The tool plate of an electric cylinder is carried by two 20 mm guide rods. Each rod runs in a housing held by a fixed flange. Design that housing; 1,200 are needed a year.
- Flange: aluminium, 18 mm thick, with a 33 H6 hole chamfered 0.3 mm at both faces. The housing must sit in it without play.
- Bushes: two linear ball bushes, 20 x 28 x 30 mm, static rating 800 N. Each needs a 28 K7 seat and must not be squeezed further.
- Load across the rod: 50 N of payload plus 47 N from tool torque, 263 mm ahead of the flange's front face. The moving weight adds about 40 N on the front bush.
- Room: 40 mm diameter. The tool plate comes within 41 mm of the flange's front face. At full stroke the rod's rear end is 38 mm behind the flange's rear face.

The long overhang sets the length. The housing is 76 mm long, 24 mm of it ahead of the flange and 34 mm behind, so the bush centres are 46 mm apart. The front bush then carries 97 x (254 + 46) / 46 = 633 N, or about 670 N with the moving weight. Bushes set end to end would put 97 x (254 + 30) / 30 = 918 N on it, above its rating.

It is turned from 6061 bar and anodised. The 33.05 mm seat is shrunk into the flange, which needs no screws and leaves no play. A 32.9 mm nose slips through the hole first, a short taper leads onto the seat, and a 35 mm shoulder stops it.

The flange's grip would close the bore on the front bush, which reaches 6 mm under the seat. The bore is therefore relieved to 28.2 mm there. That bush still has 23.5 mm of seat, and the rear bush lies wholly behind the relief.

CAD program (build123d, mm):

```python
"""Bush housing. z = 0 is its front end and z points to the rear; the flange's front face is at z = 24."""

from build123d import *

EDGE = 0.5
FLANGE_T = 18
GUIDE_D = 20
HOLDER_NOSE_D, HOLDER_D, HOLDER_REAR_D, HOLDER_FRONT, HOLDER_L = 32.9, 33, 35, 24, 76
HOLDER_SEAT_D, HOLDER_RELIEF_D = HOLDER_D + 0.05, 28.2
GUIDE_BUSH = (GUIDE_D, 28, 30)
HOLDER_RELIEF = [(GUIDE_BUSH[1], HOLDER_FRONT), (HOLDER_RELIEF_D, HOLDER_FRONT + EDGE),
                 (HOLDER_RELIEF_D, HOLDER_FRONT + FLANGE_T), (GUIDE_BUSH[1], HOLDER_FRONT + FLANGE_T + EDGE)]
UP = (Align.CENTER, Align.CENTER, Align.MIN)


def boss(d, z0, z1, mode=Mode.ADD):
    with Locations((0, 0, z0)):
        Cylinder(d / 2, z1 - z0, align=UP, mode=mode)


def bore(d, z0, z1):
    boss(d, z0, z1, Mode.SUBTRACT)


def rims(piece, *places):
    """The round edges about the axis at each (diameter, z)."""
    return [e for e in piece.edges().filter_by(GeomType.CIRCLE) for d, z in places
            if abs(2 * e.radius - d) < 0.005 and (e.arc_center - Vector(0, 0, z)).length < 0.005]


shoulder, nose = HOLDER_FRONT + FLANGE_T, HOLDER_NOSE_D
with BuildPart() as p:
    with BuildSketch(Plane.XZ):  # the nose slips through the flange, and a short taper leads onto the seat
        Polygon((0, 0), (nose / 2, 0), (nose / 2, HOLDER_FRONT), (HOLDER_SEAT_D / 2, HOLDER_FRONT + EDGE),
                (HOLDER_SEAT_D / 2, shoulder), (HOLDER_REAR_D / 2, shoulder),
                (HOLDER_REAR_D / 2, HOLDER_L), (0, HOLDER_L), align=None)
    revolve(axis=Axis.Z)
    bore(GUIDE_BUSH[1], 0, HOLDER_L)
    with BuildSketch(Plane.XZ):  # relieved under the seat, so that the flange's grip does not pinch a bush
        Polygon(*[(d / 2, z) for d, z in HOLDER_RELIEF], align=None)
    revolve(axis=Axis.Z, mode=Mode.SUBTRACT)
    chamfer(rims(p, (nose, 0), (HOLDER_REAR_D, HOLDER_L)), 2 * EDGE)
    chamfer(rims(p, (GUIDE_BUSH[1], 0), (GUIDE_BUSH[1], HOLDER_L)), EDGE)

result = p.part
```
